A drop-out fuse closes upward against this part, which takes 20 A from the line connector and holds the fuse's button.

Measure from the clamp bolt's axis (5/16 inch) and the face this part lies on; x runs outward.

1. A steel angle, 28.5 mm wide, clamps it from above, out to x = 13. The back of the angle's upright leg is at x = −25.3, with an outer bend radius of 5.7.
2. The connector bears behind that leg, on a 3/8 inch carriage bolt 33.5 mm up. Current should reach it without crossing the steel.
3. The button's flat top, 12.4 mm across, is centred at x = 93, 30 mm below the datum face, tilted 5.5° down outward. Its flanks slope at about 40°.
4. The button arrives from outside, almost level. The contact must rise 5 mm to let it pass, and sink 3.6 mm when free.
5. A coil spring, 18.6 mm inside, presses from above with about 46 N.

Outdoor use; 20,000 a year.

One strip can be conductor, spring and catch, so there is no joint between button and connector. Phosphor bronze, 1.52 × 28.5 mm, gives 43 mm², or 0.5 A/mm² at 20 A. It is stamped and bent.

The tail wraps the outside of the steel angle and lies directly under the connector. From the clamp the strip steps down to the button. There a dimple 2.5 mm deep with 45° walls fits over the button: it holds the button, yet lets it climb out under a firm pull. On top, the dimple's 18 mm base centres the coil spring.

Beyond the seat the strip turns up about 21° and widens to 40 mm, as a ramp for a button that arrives off centre. Lifting 5 mm over a free length of 80 mm, from the angle's end to the button, bends the strip to 3 × 110,000 × 1.52 × 5 / (2 × 80²) = 196 MPa, within reach of spring-temper strip.

The part in OpenSCAD (millimetres):

```openscad
// Upper contact. x runs outward and z up; the clamp bolt's axis is at x = 57,
// and the face that the part lies on is at z = 181.96.

$fn = 96;
eps = 0.01;

BOLT_HOLE = 8.7;
SQUARE_HOLE = 10.3;
INSERT_Z = 164.5;
INSERT_T = 12.7;
BOLT_X = 57;
INSERT_TOP = INSERT_Z + INSERT_T;
STRAP_W = 28.5;
PLATE_T = 4.76;
LEAF_T = 1.52;
TERMINAL_T = 2.66;
LEAF_Z = INSERT_TOP + PLATE_T + LEAF_T / 2;
HOOD_FALL = 5.5;
TERMINAL_X = 33;
TERMINAL_TOP = 228;
TOP_CONNECTOR_Z = 215.5;
SEAT = [150, 0, 149.5];
SEAT_D = 13;
SEAT_H = 2.5;
RAMP_W = 40;
TAIL_X = TERMINAL_X - (TERMINAL_T + LEAF_T) / 2;

// A bend (x, z, radius) on the leaf's mid-plane, x along the seat from its centre.
function seat_bend(x, radius) = [
    SEAT.x + x * cos(HOOD_FALL) + LEAF_T / 2 * sin(HOOD_FALL),
    SEAT.z - x * sin(HOOD_FALL) + LEAF_T / 2 * cos(HOOD_FALL),
    radius
];

// Corners (x, z) with the inner radius of each bend.
LEAF_PATH = [
    [TAIL_X, TERMINAL_TOP],
    [TAIL_X, LEAF_Z, 3 + TERMINAL_T],
    [82, LEAF_Z, 6],
    seat_bend(-31, 6),
    seat_bend(15, 6),
    [187.5, 157.6]
];
last = len(LEAF_PATH) - 2;

function xy(p) = [p.x, p.y];
function run(path, k) = xy(path[k + 1]) - xy(path[k]);
function normal(path, k) = let (d = run(path, k)) [-d.y, d.x] / norm(d);

// The arc that rounds corner p between its neighbours a and b.
function arc(a, p, b, r) =
    let (
        d1 = (p - a) / norm(p - a),
        d2 = (b - p) / norm(b - p),
        turn = atan2(cross(d1, d2), d1 * d2),
        n = sign(turn) * [-d1.y, d1.x],
        centre = p - d1 * r * tan(abs(turn) / 2) + r * n,
        from = atan2(-n.y, -n.x),
        steps = max(1, ceil($fn * abs(turn) / 360))
    )
    [for (i = [0:steps])
        centre + r * [cos(from + turn * i / steps), sin(from + turn * i / steps)]];

// A polygon from corners (x, y) or (x, y, radius).
module outline(corners) {
    n = len(corners);
    polygon([for (i = [0:n - 1])
        each len(corners[i]) > 2
            ? arc(xy(corners[(i + n - 1) % n]), xy(corners[i]),
                  xy(corners[(i + 1) % n]), corners[i][2])
            : [corners[i]]]);
}

// One face of a strap: hand = 1 on the left of its path, -1 on the right.
function strap_face(path, thick, hand) =
    let (n = len(path) - 1)
    [for (k = [0:n])
        let (
            a = normal(path, max(k - 1, 0)),
            b = normal(path, min(k, n - 1)),
            p = xy(path[k]) + hand * (a + b) * thick / 2 / (1 + a * b),
            outer = hand * cross(a, b) < 0
        )
        len(path[k]) > 2 ? [p.x, p.y, path[k][2] + (outer ? thick : 0)] : p];

// A strip bent along its path.
module strap(path, thick, width) {
    left = strap_face(path, thick, 1);
    right = strap_face(path, thick, -1);
    rotate([90, 0, 0])
        linear_extrude(height = width, center = true)
            outline(concat(right, [for (i = [len(left) - 1:-1:0]) left[i]]));
}

// Places children on the mid-plane of a strap's k-th straight, from its first corner along x.
module leg(path, k) {
    d = run(path, k);
    translate([path[k].x, 0, path[k].y])
        rotate([0, -atan2(d.y, d.x), 0])
            children();
}

module pierce(reach = 6) {
    linear_extrude(height = 2 * reach, center = true)
        children();
}

module rounded_square(size, radius = 0.8) {
    offset(r = radius)
        square(size - 2 * radius, center = true);
}

// A dimple's body with 45 degree walls, lowered from the face that it rises from.
module emboss(top_d, height, lower = 0) {
    translate([0, 0, -lower - eps])
        cylinder(h = height + eps, r1 = top_d / 2 + height + eps, r2 = top_d / 2);
}

module on_seat() {
    translate(SEAT)
        rotate([0, HOOD_FALL, 0])
            translate([0, 0, LEAF_T])
                children();
}

// The bent leaf, widening to a ramp at its tip.
module leaf() {
    ramp = run(LEAF_PATH, last);
    tip = norm(ramp);
    tip_end = xy(LEAF_PATH[last]) + ramp * (1 + eps / tip);
    intersection() {
        strap(concat([for (k = [0:last]) LEAF_PATH[k]], [tip_end]),
              LEAF_T, RAMP_W + 2 * eps);
        leg(LEAF_PATH, last)
            linear_extrude(height = 2 * TERMINAL_TOP, center = true)
                outline([
                    [-TERMINAL_TOP, -STRAP_W / 2],
                    [4, -STRAP_W / 2],
                    [tip, -RAMP_W / 2, 2],
                    [tip, RAMP_W / 2, 2],
                    [4, STRAP_W / 2],
                    [-TERMINAL_TOP, STRAP_W / 2]
                ]);
    }
}

difference() {
    union() {
        leaf();
        on_seat() emboss(SEAT_D, SEAT_H);
    }
    leg(LEAF_PATH, 0)
        translate([TERMINAL_TOP - TOP_CONNECTOR_Z, 0, 0])
            pierce() rounded_square(SQUARE_HOLE);
    leg(LEAF_PATH, 1)
        translate([BOLT_X - TAIL_X, 0, 0])
            pierce() circle(d = BOLT_HOLE);
    on_seat() emboss(SEAT_D, SEAT_H, LEAF_T);
}
```
